We need the inner skin for the middle length of a heavy transporter's deck side. It closes the pockets of the outer side plate from behind and takes the ends of the deck's cross members.

Datum is the lower front corner; dimensions run along, then up.
- The length is 2,800 mm and continues at full strength into another length at each end.
- The deck plate's underside is at 500 up.
- Cross members, 50 thick on a foot flange 200 × 30, meet the inner face at 0, 1,400 and 2,800.
- The outer plate has service openings of 570 × 220, corner radius 30, centred at (700, 155) and (2,100, 155). Keep them clear.
- Its upright pockets reach from 180 to 480 up.
- Lamps sit against your outer face at (395, 415) and (1,930, 415). Each has a 22 mm threaded stem, 28 long, with a 6 mm nut behind.

The centre girder carries the main bending. Indoor use with splashes. Eight a year.

The liner has to close the pockets, hold two lamps and give the cross members a face to weld to. I use 20 mm S355, laser cut, since it is welded into a structural frame and eight a year justify no tooling.

The lamps cap the thickness: a 28 mm stem less a 6 mm nut leaves 22 mm, so 20 mm still gives the nut its full thread. Their holes are 22.3 mm.

The plate is 2,800 × 500 mm, so its top edge meets the deck plate's underside. The two service openings repeat the outer plate's size and 30 mm corners, so no ledge narrows the way in. The upright pockets get no opening here, and the liner forms their floor.

Both ends join another length at full strength. They have a double V, 30° on each face, with a 2 mm root, so the joint can be welded right through from both sides.

The part in CadQuery (millimetres):

```python
"""Middle liner. x runs along from the front end, and y up from the floor: the brief's datum, the lower front corner, is at (0, 960)."""

import math
import cadquery as cq

DECK_TOP, DECK_LOW = 1500, 960
LINES = 6
PITCH = 1400
END_T = 50
DECK_T = 40
LINER_T = 20
AXLE_Y = [END_T + PITCH * (k + 0.5) for k in range(LINES)]
SECTION_L = 2 * PITCH  # long plates are butt-welded from three lengths that fit the cutting table
SECTION_Y = [END_T + SECTION_L * k for k in range(3)]
BEVEL, ROOT_FACE = 30, 2  # double V of each butt joint, welded right through and ground flush; the weld metal is not drawn
UNDER_DECK = DECK_TOP - DECK_T
HATCH_W = 660
HATCH_H = 310
HATCH_LAP = 45
HATCH_Y = [y + {0: 180, LINES - 1: -180}.get(k, 0) for k, y in enumerate(AXLE_Y)]
HATCH_Z = DECK_LOW + HATCH_H / 2
MARKER_Y = [260, 1825, 2425, 3245, 4780, 6095, 7745]
MARKER_Z = 1375
PANEL_HOLE = 22.3


def in_section(k, places):
    return [(y - SECTION_Y[k], z) for y, z in places if 0 < y - SECTION_Y[k] < SECTION_L]


def hatch_places(k):
    return in_section(k, [(y, HATCH_Z) for y in HATCH_Y])


k = 1

rise = (LINER_T - ROOT_FACE) / 2
back = rise * math.tan(math.radians(BEVEL))

# Plate with double bevels on both ends
plate = (
    cq.Workplane("XZ", origin=(0, UNDER_DECK, 0))
    .polyline([
        (back, 0),
        (SECTION_L - back, 0),
        (SECTION_L, rise),
        (SECTION_L, LINER_T - rise),
        (SECTION_L - back, LINER_T),
        (back, LINER_T),
        (0, LINER_T - rise),
        (0, rise),
    ])
    .close()
    .extrude(UNDER_DECK - DECK_LOW)
)

windows = (
    cq.Workplane("XY")
    .pushPoints(hatch_places(k))
    .rect(HATCH_W - 2 * HATCH_LAP, HATCH_H - 2 * HATCH_LAP)
    .extrude(LINER_T)
    .edges("|Z")
    .fillet(30)
)

marker_holes = (
    cq.Workplane("XY")
    .pushPoints(in_section(k, [(y, MARKER_Z) for y in MARKER_Y]))
    .circle(PANEL_HOLE / 2)
    .extrude(LINER_T)
)

result = plate.cut(windows).cut(marker_holes)
```
